Four insulated cores, three at 200 V and one earth, leave a motor through a drilled hole in its aluminium frame. Something has to keep them off the metal edge for the motor's life.
- Hole: 6.5 mm, through a wall 3.5 mm thick at the hole's centre. Datum is its centre on the flat outer face.
- Cores: 1.5 mm each, in a square bundle at 1.6 mm pitch, threaded through after this part is in. They turn sideways just outside and inside the wall.
- Outside, a foam gasket with an 8.2 mm hole lies round it, squeezed to 2 mm, under a closed box that keeps water out.
- Inside, the rear bracket's spigot later slides over 0.95 mm of the hole's edge, 0.02 mm from the wall. Cast resin covers 1.65 mm of the opposite edge, 0.2 mm from the wall. Nothing may stand out from the wall there.
- The frame runs near 100 °C and vibrates.
- 20,000 a year.

The box does the sealing, so this is only a soft lining that must not fall out or wear through. Nitrile rubber takes the heat and is pressed in a simple shut mould.

The bundle measures 1.6 x √2 + 1.5 = 3.8 mm across its corners. A 4.5 mm bore lets it through with about 0.4 mm all round and leaves a 1 mm rubber wall in the hole. The sleeve is 6.5 mm under its flange and tapers to 6.3 mm, so a thumb can start it. It is 3.2 mm long and lines the wall to within 0.5 mm of the inner edge, where the cores turn.

A flange 8 mm across and 1 mm thick covers the outer edge and stops the sleeve from slipping inwards. It fits inside the gasket's hole and stays below the squeezed foam, so it does not hold the box off its seal.

The sleeve's shape doesn't stop it from slipping outwards. It is no wider than its hole, and 0.2 mm narrower at its inner end, so it has no grip; vibration could walk it out along the cores until they rub on the bare inner edge. Spigot and resin leave no room for a lip round that end. So when it is fitted, after the frame has been heated to take the stator and has cooled, it is bonded to the frame under its flange, over the full 0.75 mm width of the overhang, and round the top of the sleeve, with an instant adhesive for rubber and metal that is rated for 120 °C. The hole and the face round it are first wiped free of oil.

The sleeve stops 0.3 mm short of the wall's inner face. At 3.5 mm it would end level with the wall, but a rubber moulding varies by some 0.2 mm, and the spigot would nip one that stands out. The shorter sleeve leaves at most 0.7 mm of the wall bare, and its 1 mm of rubber still holds the cores off the edge.

CAD program (build123d, mm):

```python
"""Wire grommet. It is bonded to the frame, under its flange and round the top of its sleeve."""

from build123d import *

SIDE = 80
STATOR_BORE = 73
WIRE_HOLE = 6.5  # in the frame
SLEEVE_BORE = 4.5  # of the rubber that lines a wire hole
GROMMET = (8, 1)  # its flange
SLEEVE_SHORT = 0.3  # the sleeve ends so far inside the wall, clear of the rear bracket's spigot


def outline(points, plane=Plane.XY):
    """A polygon through (u, v) or (u, v, corner radius)."""
    with BuildSketch(plane) as sketch:
        with BuildLine():
            Polyline(*[p[:2] for p in points], close=True)
        make_face()
        for u, v, r in (p for p in points if len(p) == 3):
            fillet(sketch.vertices().sort_by_distance((u, v, 0))[0], r)
    return sketch.sketch


def section(points):
    """Half a round piece's section, as (radius, z)."""
    return outline(points, Plane.XZ)


(d, flange), bore, length = GROMMET, SLEEVE_BORE, (SIDE - STATOR_BORE) / 2 - SLEEVE_SHORT
with BuildPart() as grommet:
    revolve(section([(bore / 2, flange), (d / 2, flange), (d / 2, 0), (WIRE_HOLE / 2, 0),
                     (WIRE_HOLE / 2 - 0.1, -length), (bore / 2, -length)]), Axis.Z)

result = grommet.part
```
